A link between a crank and a tray's lever pulls rigidly but gives way when pushed. This part is the housing of its spring, and it joins the spring unit to the crank's rod end.

All distances run along the link from the ball at the crank:
- The rod end's shank ends at 30 mm and has an M6 thread 12 mm deep.
- A guide with an M12 × 1 thread, 8.5 mm long, closes the far end. Its tip lies at 63 mm.
- Inside, a plunger head of 10.8 × 3 mm rests on that tip. A spring 10.4 mm in diameter and 22 mm long fills the space behind it. The head moves 11 mm toward the crank.
- The link's length must be adjustable by a millimetre or two once installed, with little room for a hand.

It carries 422 N of pull. Production is 3,000 a year.

Everything here is round and on one axis, so I turn it from 303 stainless bar, which cuts well and needs no plating in its threads.

The body is 15 mm in diameter and 36 mm long. An 11 mm bore guides spring and plunger head, and leaves a 2.5 mm floor for the spring. The mouth is tapped M12 × 1 to 10.5 mm, 2 mm deeper than the guide's thread, so the guide seats on the end face.

An M6 stud, 14.5 mm long, screws into the rod end. Turning the barrel sets the link's length. With 5.5 mm between shank and barrel there is room for a thin lock nut and some adjustment, and 9 mm of stud stay engaged. The stud's 4.6 mm relief is the weakest section: 422 N on 16.6 mm² is 25 MPa.

A 3 mm cross hole near the floor lets air out as the plunger moves. It also takes a pin spanner, so the barrel can be turned where fingers cannot grip it.

CAD program (CadQuery, mm):

```python
"""Link barrel. Its M6 stud sets the link's length.

The origin is at the stud's shoulder, 35.5 mm from the ball at the crank; Z points away from the crank.
"""

import cadquery as cq

PITCH = {3: 0.5, 4: 0.7, 5: 0.8, 6: 1}
LINK = 116
ROD_END_H = 30
LINK_GIVE, THREAD_RELIEF = 11, 1.5
PLUNGER_HEAD_T = 3
GLAND_THREAD = 12
GLAND_PITCH = 1
GLAND_L = 12
GLAND_HEX = 3.5
LINK_SPRING_L = 22
BARREL_D, BARREL_BORE, BARREL_FLOOR, BARREL_STUD, BARREL_VENT = 15, GLAND_THREAD - GLAND_PITCH, 2.5, 14.5, 3
BARREL_TAP = GLAND_L - GLAND_HEX + 2 * GLAND_PITCH
GLAND_AT = LINK - ROD_END_H - LINK_GIVE - GLAND_L  # along the link, from the crank
BARREL_AT = GLAND_AT - PLUNGER_HEAD_T - LINK_SPRING_L - BARREL_FLOOR
BARREL_L = GLAND_AT + GLAND_L - GLAND_HEX - BARREL_AT


def threaded_end(d, pitch, length):
    """A male thread, (radius, distance from its tip), with a chamfer at the tip and a relief at its shoulder."""
    r, root, relief = d / 2, d / 2 - 0.7 * pitch, length - THREAD_RELIEF
    return [(root, 0), (r, r - root), (r, relief), (root, relief), (root, length)]


stud = [(r, z - BARREL_STUD) for r, z in threaded_end(6, PITCH[6], BARREL_STUD)]
tube = (
    cq.Workplane("XZ")
    .polyline([(0, -BARREL_STUD), *stud, (BARREL_D / 2, 0), (BARREL_D / 2, BARREL_L), (0, BARREL_L)])
    .close()
    .revolve(360, (0, 0), (0, 1))
    .faces(">Z")
    .workplane()
    .cboreHole(BARREL_BORE, GLAND_THREAD, BARREL_TAP, BARREL_L - BARREL_FLOOR)  # M12 x 1
)
# a vent, which also takes a pin spanner
vent = (
    cq.Workplane("YZ", origin=(0, 0, BARREL_FLOOR + BARREL_VENT))
    .circle(BARREL_VENT / 2)
    .extrude(BARREL_D, both=True)
)

result = tube.cut(vent)
```
